The port thruster of a survey boat needs a left-handed propeller that works ahead and astern, at up to 3,500 rpm, 0.48 N m and 58 N, in fresh and salt water; 60 a year. It sits on a motor whose rotor is a bell 35 across, reaching 27 forward from its closed after face; that face has two M3 threads at radius 10.5 and, square to them at the same radius, two 5 mm holes that flush the motor. Measured from the same face, a fixed hub of 40 ends 29 ahead, a fixed tail cone of 40 starts 4 behind, with a hollow 33 across at its mouth that clears the screws' heads, and the duct round the blades has a bore of 77.5.

The hub is a cup that slides over the rotor, so motor and propeller share one length. It is 40 across, flush with the fixed hub and cone, and 31 long, which leaves a gap of 1 at each end. The bore of 35.4 gives 0.2 round the bell, and the 3 mm end wall repeats the two screw holes and the two flushing holes.

Three blades of 76 across leave 0.75 to the duct. Their sections are the same from either edge, so they work astern as well, and the edges are 1 thick. Pitch is 95.

At the root a blade is about 26 wide and 3.4 thick. A third of the thrust, 19 N, some 8 out from the hub gives about 6 MPa, which sintered PA12 carries easily. It prints with the axis upright.

The model, in build123d:

```python
"""Left propeller. z runs aft from the after end of the fixed hub, so the rotor's after face lies at z = 29."""

import math
from build123d import *

M3_CLEAR = 3.4
PROP_D = 76
PROP_PITCH = 95
BLADES = 3
HUB_R = 20
BLADE = [(17, 24, 3.6), (28, 32, 2.8), (39, 34, 1.8)]  # (radius, chord, thickness)
BLADE_Z, FOIL_EDGE, PROP_Z, PROP_END, FLUSH_D = 17, 1, (1, 32), 3, 5
PRINT_PLAY = 0.2
LEAD_IN = 0.6
ROTOR_D = 35
ROTOR_Z = (2, 24.1, 29)
ROTOR_X = 10.5
UP = (Align.CENTER, Align.CENTER, Align.MIN)


def turned(*outline):
    """The solid of an outline of (radius, z) about Z."""
    with BuildPart() as part:
        with BuildSketch(Plane.XZ):
            Polygon(*outline, align=None)
        revolve(axis=Axis.Z)
    return part.part


def foil(chord, thickness):
    """The section of a blade, alike ahead and astern."""
    nose, edge = chord / 2, FOIL_EDGE / 2
    with BuildSketch() as section:
        with BuildLine():
            ThreePointArc((-nose, edge), (0, thickness / 2), (nose, edge))
            Line((nose, edge), (nose, -edge))
            ThreePointArc((nose, -edge), (0, -thickness / 2), (-nose, -edge))
            Line((-nose, -edge), (-nose, edge))
        make_face()
    return section.sketch


def make_propeller():
    """Right-handed. Its cup slides over the rotor."""
    with BuildPart() as blade:
        for radius, chord, thickness in BLADE:
            with BuildSketch(Plane.YZ.offset(radius)):
                with Locations((0, BLADE_Z)):
                    add(foil(chord, thickness), rotation=math.degrees(math.atan(PROP_PITCH / (2 * math.pi * radius))))
        loft()
        Cylinder(PROP_D / 2, PROP_Z[1], align=UP, rotation=(0, 0, 180), mode=Mode.INTERSECT)
    with BuildPart() as propeller:
        with Locations((0, 0, PROP_Z[0])):
            Cylinder(HUB_R, PROP_Z[1] - PROP_Z[0], align=UP, rotation=(0, 0, 180))
        with PolarLocations(0, BLADES):
            add(blade.part)
        bore = ROTOR_D / 2 + PRINT_PLAY
        add(turned((0, PROP_Z[0]), (bore + LEAD_IN, PROP_Z[0]), (bore, PROP_Z[0] + LEAD_IN), (bore, ROTOR_Z[2]), (0, ROTOR_Z[2])), mode=Mode.SUBTRACT)
        with Locations((0, 0, PROP_Z[1])):
            with PolarLocations(ROTOR_X, 2):
                Hole(M3_CLEAR / 2, PROP_END)
            with PolarLocations(ROTOR_X, 2, 90):
                Hole(FLUSH_D / 2, PROP_END)
    return propeller.part


with BuildPart() as propeller:
    add(make_propeller())
    mirror(about=Plane.XZ, mode=Mode.REPLACE)

result = propeller.part
```
